A small infrared lamp has to shine into a sealed gas chamber without letting air past. Design the case that holds it in the chamber's end wall.

Datum: the wall's outer face, on the lamp's axis, outward positive.
- The wall has a 14 mm bore, 9 mm deep, and M2 threads 9.5 mm to either side of the axis.
- Inside, a light pipe begins at −11; the window should come close to it without touching.
- The lamp's barrel is 8.2 mm in diameter and 16 long, with a 10 mm rim at its outer end. It gives off 0.6 W and is glued in.
- The window is a sapphire disc, 10 × 1 mm, bonded in.
- The seal is an 11 × 1.5 mm O-ring.

Outside the wall, a moving slide straddles the case, so stay within a 25 mm circle. The chamber sees 0.1 bar and damp air. Thirty a year.

Everything here is round and on one axis, so the case is turned from aluminium, which also spreads the lamp's heat into the wall. It is anodised against damp.

The spigot is 13.9 mm in diameter and 10.5 long. It passes through the wall and leaves 0.5 mm to the light pipe. The window sits flush in its tip, in a 10.1 mm seat 1 mm deep. A groove 11.6 mm in diameter, 3 to 5.1 mm behind the flange, keeps the O-ring inside the bore and squeezes it by 20 %.

The flange is 24 mm across and 3 thick, with two 2.2 mm holes for the M2 screws. Behind it a 13 mm hub runs out to 12 mm. The 8.3 mm bore therefore holds the lamp's whole barrel, with the rim against the hub's end. The hub leaves room for the screw heads beside it.

The part in CadQuery (millimetres):

```python
"""Source case."""

import cadquery as cq

CASE_BORE = 14
CASE_FLANGE = (24, 3)
CASE_SPIGOT = 10.5
CASE_HOLE = 8.3
CASE_SCREW_Y = 9.5
CASE_GROOVE = (11.6, 3, 5.1)
CASE_SPIGOT_D = CASE_BORE - 0.1
SOURCE_HUB, SAPPHIRE = (13, 12), (10, 1)
CLEAR = {2: 2.2, 2.5: 2.8, 3: 3.4, 4: 4.5, 5: 5.5}

r, (groove, first, last), (flange, thick), seat = CASE_SPIGOT_D / 2, CASE_GROOVE, CASE_FLANGE, SAPPHIRE[0] / 2 + 0.05

case = (
    cq.Workplane("XZ")
    .polyline([
        (CASE_HOLE / 2, SAPPHIRE[1] - CASE_SPIGOT),
        (seat, SAPPHIRE[1] - CASE_SPIGOT),
        (seat, -CASE_SPIGOT),
        (r - 0.5, -CASE_SPIGOT),
        (r, 0.5 - CASE_SPIGOT),
        (r, -last),
        (groove / 2, -last),
        (groove / 2, -first),
        (r, -first),
        (r, 0),
        (flange / 2, 0),
        (flange / 2, thick),
        (SOURCE_HUB[0] / 2, thick),
        (SOURCE_HUB[0] / 2, SOURCE_HUB[1]),
        (CASE_HOLE / 2, SOURCE_HUB[1]),
    ])
    .close()
    .revolve(360, (0, 0), (0, 1))
)

screw_holes = (
    cq.Workplane("XY")
    .pushPoints([(-CASE_SCREW_Y, 0), (CASE_SCREW_Y, 0)])
    .circle(CLEAR[2] / 2)
    .extrude(thick)
)

result = case.cut(screw_holes)
```
